In a pin-and-beam toy robot, this small piece joins two parts whose pins cross at a right angle, among them torso and waist.

- Pin A runs along z through the origin. Pin B runs along y through x = 8 mm. Both axes lie in the piece's middle planes.
- Both are kit pins: 4.8 mm shank, 4.98 mm over the friction ribs, and a 5.9 mm collar of which 0.8 mm enters each piece. Lips 5.3 mm across spread 7 mm beyond the joint plane. Joint planes lie 4 mm from the piece's centre.
- Neighbours leave x from −4 to 12 mm, and 4 mm either side of the centre in y and z.
- A child lifting the robot by its torso puts up to 6 N across either pin.
- Pins go in and out by hand, many times, indoors.
- 300,000 a year.

Two crossed pins 8 mm apart call for a block with one hole each way. It is injection moulded in ABS, which is tough enough for repeated snapping.

Hole A lies in the mould's opening direction and tapers 0.7 degrees each way from 4.9 mm at the middle. Hole B needs two slides that meet at its middle. Both have 6.2 mm counterbores whose floors lie 3.1 mm from the centre, so collar and lips seat alike in either direction, although the block is 7.8 mm thick in z and only 7.4 mm wide in y.

The end at hole B is rounded about that hole's direction and leaves 1.25 mm of wall. Between the two holes 3.1 mm remains. The 6 N load bears on 4.9 × 6.2 mm, or 0.2 MPa, so the pins' fit settles the sizes and strength does not. The block is 15.4 mm long, inside the 16 mm available.

The part in FreeCAD (millimetres):

```python
"""Cross block."""

import math
import FreeCAD as App
import Part
from FreeCAD import Vector

PITCH = 8
WIDE = 7.4
THICK = 7.8
HOLE = 4.9
RECESS = 6.2  # counterbore that takes a pin's lip or collar
RECESS_DEEP = 0.8
DRAFT = 0.7
Z = Vector(0, 0, 1)
SLOPE = math.tan(math.radians(DRAFT))


def outline(points):
    """A polygon."""
    return Part.Face(Part.makePolygon([*points, points[0]]))


def turned(points):
    """A solid of revolution about z from (radius, z) points."""
    return outline([Vector(r, 0, z) for r, z in points]).revolve(Vector(0, 0, 0), Z, 360)


def pin_hole():
    """A pin hole along z, drafted from its middle."""
    floor = THICK / 2 - RECESS_DEEP
    half = [(HOLE / 2 + floor * SLOPE, floor), (RECESS / 2, floor), (RECESS / 2 + SLOPE, floor + 1), (0, floor + 1)]
    return turned([(HOLE / 2, 0), *half, *[(r, -z) for r, z in half[::-1]]])


# Block drafted from its middle, with a round end about the first hole
top = THICK / 2
wide = WIDE / 2
narrow = wide - top * SLOPE
section = outline([
    Vector(0, -narrow, -top), Vector(0, narrow, -top), Vector(0, wide, 0),
    Vector(0, narrow, top), Vector(0, -narrow, top), Vector(0, -wide, 0),
])
half_section = outline([
    Vector(0, 0, -top), Vector(0, narrow, -top), Vector(0, wide, 0),
    Vector(0, narrow, top), Vector(0, 0, top),
])
bar = section.extrude(Vector(PITCH + WIDE, 0, 0))
round_end = half_section.revolve(Vector(0, 0, 0), Z, 180)
block = bar.fuse(round_end).removeSplitter()

# Nose rounded about y, around the hole from the side
nose = PITCH - (THICK - WIDE) / 2
a = Vector(-PITCH, -PITCH, -top)
b = Vector(nose, -PITCH, -top)
c = Vector(nose, -PITCH, top)
d = Vector(-PITCH, -PITCH, top)
side = Part.Wire([
    Part.makeLine(a, b),
    Part.Arc(b, Vector(nose + top, -PITCH, 0), c).toShape(),
    Part.makeLine(c, d),
    Part.makeLine(d, a),
])
block = block.common(Part.Face(side).extrude(Vector(0, 2 * PITCH, 0)))

# One pin hole along z, one from the side
side_hole = pin_hole().rotated(Vector(0, 0, 0), Vector(1, 0, 0), 90).translated(Vector(PITCH, 0, 0))
result = block.cut(pin_hole()).cut(side_hole).removeSplitter()
Part.show(result)
```
